Each side of an open truck cab needs a skin that closes the nose and the seat box and lets the driver climb in between them. Sizes are x rearward from the front axle and z up from the ground.

- Nose sheet, outer face: (-1171, 484), (-1195, 620), (-1195, 1031), (-1122, 1156), then level to the rear; bends 6.2 mm outside radius.
- Cab floor, with its board: top at z 645.
- Seat box: front x -425, top z 950, rear x 88.
- Tyre: 690 mm across, centred at (0, 345); keep 40 mm clear with the wheel straight.
- Scanner guard: M8 bolts at (-1050, 540) and (-1050, 595); its cable passes at (-1110, 545) in a grommet for a 20 mm hole.
- A foothold below the entry for a 1000 N person.
- 120 a year, left and right alike in number.

One flat sheet can serve both sides if nothing on it is handed, so I keep it free of folds and laser-cut it from 2.66 mm S235. The front edge follows the nose's outer face, bends included, and the two meet flush for welding.

Between nose and seat box the edge drops to z 647, just above the floor board, and leaves an entry 640 mm wide. A 40 mm radius eases the corner at the nose, where the sheet would otherwise tear first.

The foothold is a hole 130 wide and 112 high with an arched top. The strip under it is 34 to 36 mm deep. With 1000 N in the middle of a built-in span of 130 mm, it bends to 32 MPa. But the sheet's bare edge would give the foot only 2.66 mm to stand on, where a ladder's rung has at least 20, and a wet boot could slip off it. So the hole has a tread: a strip of 5 mm chequer plate, 30 wide and 110 long, welded along its lower edge and centred on the sheet, so that the piece still serves both sides. Over the tread, 107 mm of height is left for the boot. A foot on the tread's outer edge, 15 mm off the sheet's middle, also twists the strip under the hole: 7.5 N m at each end make 98 MPa of shear, and together with the bending 173 MPa, of the 235 at which the steel yields.

The lower edge sweeps up round the tyre and stays 50 mm clear of it. Two 9 mm holes and one of 20 take the scanner guard and its cable.

CAD program (OpenSCAD, mm):

```openscad
// Cab side.

$fn = 360;

SHEET = 2.66;
BEND_R = 3.5;
CLEAR_8 = 9;
LEAD_HOLE = 20;
NOSE = [[-1171, 484], [-1195, 620], [-1195, 1031], [-1122, 1156]];
DASH_Z = 1156;
DASH_X = -1065;
SILL_Z = 647;
SEAT_BOX_X = [-425, 88];
SEAT_BOX_Z = 950;
STEP_HOLE = [-880, -750, 493, 605];
TREAD = [110, 30, 5];  // chequer plate: length, width, thickness
SCANNER_BOLTS = [[-1050, 540], [-1050, 595]];
SCANNER_CABLE = [-1110, 545];

OUTER_R = BEND_R + SHEET;

x0 = STEP_HOLE[0];
x1 = STEP_HOLE[1];
z0 = STEP_HOLE[2];
z1 = STEP_HOLE[3];

function unit(v) = v / norm(v);

// The points of a corner's arc, between its neighbours
function corner_arc(before, here, after, radius) =
    let (
        a = unit(before - here),
        b = unit(after - here),
        half = acos(a * b) / 2,
        centre = here + unit(a + b) * radius / sin(half),
        start = here + a * radius / tan(half) - centre,
        first = atan2(start[1], start[0]),
        turn = sign(a[1] * b[0] - a[0] * b[1]) * (180 - 2 * half),
        steps = max(1, ceil(abs(turn) * $fn / 360))
    )
    [for (i = [0:steps])
        let (angle = first + turn * i / steps)
        centre + radius * [cos(angle), sin(angle)]];

function xy(corner) = [corner[0], corner[1]];

// A closed outline; a corner's third number is its radius.
module outline(corners) {
    n = len(corners);
    polygon([
        for (k = [0:n - 1])
            let (
                here = xy(corners[k]),
                radius = len(corners[k]) > 2 ? corners[k][2] : 0
            )
            each radius > 0
                ? corner_arc(xy(corners[(k + n - 1) % n]), here, xy(corners[(k + 1) % n]), radius)
                : [here]
    ]);
}

module side_profile() {
    difference() {
        outline([
            NOSE[0],
            for (k = [1:3]) [NOSE[k][0], NOSE[k][1], OUTER_R],
            [DASH_X, DASH_Z],
            [DASH_X, SILL_Z, 40],
            [SEAT_BOX_X[0], SILL_Z, 6],
            [SEAT_BOX_X[0], SEAT_BOX_Z, OUTER_R],
            [SEAT_BOX_X[1], SEAT_BOX_Z, OUTER_R],
            [SEAT_BOX_X[1], 915],
            [30, 905, 6],
            [26, 847, 6],
            [-190, 770, 380],
            [-374, 497, 20],
            [-696, 460, 200],
            [-983, 455, 200]
        ]);
        outline([
            [x0, z0, 8],
            [x1, z0, 8],
            [x1, z1, (x1 - x0) / 2],
            [x0, z1, (x1 - x0) / 2]
        ]);
        for (p = SCANNER_BOLTS)
            translate(p) circle(d = CLEAR_8);
        translate(SCANNER_CABLE) circle(d = LEAD_HOLE);
    }
}

module tread() {
    linear_extrude(TREAD[2])
        offset(r = 5)
            square([TREAD[0] - 10, TREAD[1] - 10], center = true);
}

union() {
    translate([0, SHEET, 0])
        rotate([90, 0, 0])
            linear_extrude(SHEET)
                side_profile();
    // The tread is welded on the hole's lower edge, centred on the sheet so that the side isn't handed
    translate([(x0 + x1) / 2, SHEET / 2, z0])
        tread();
}
```
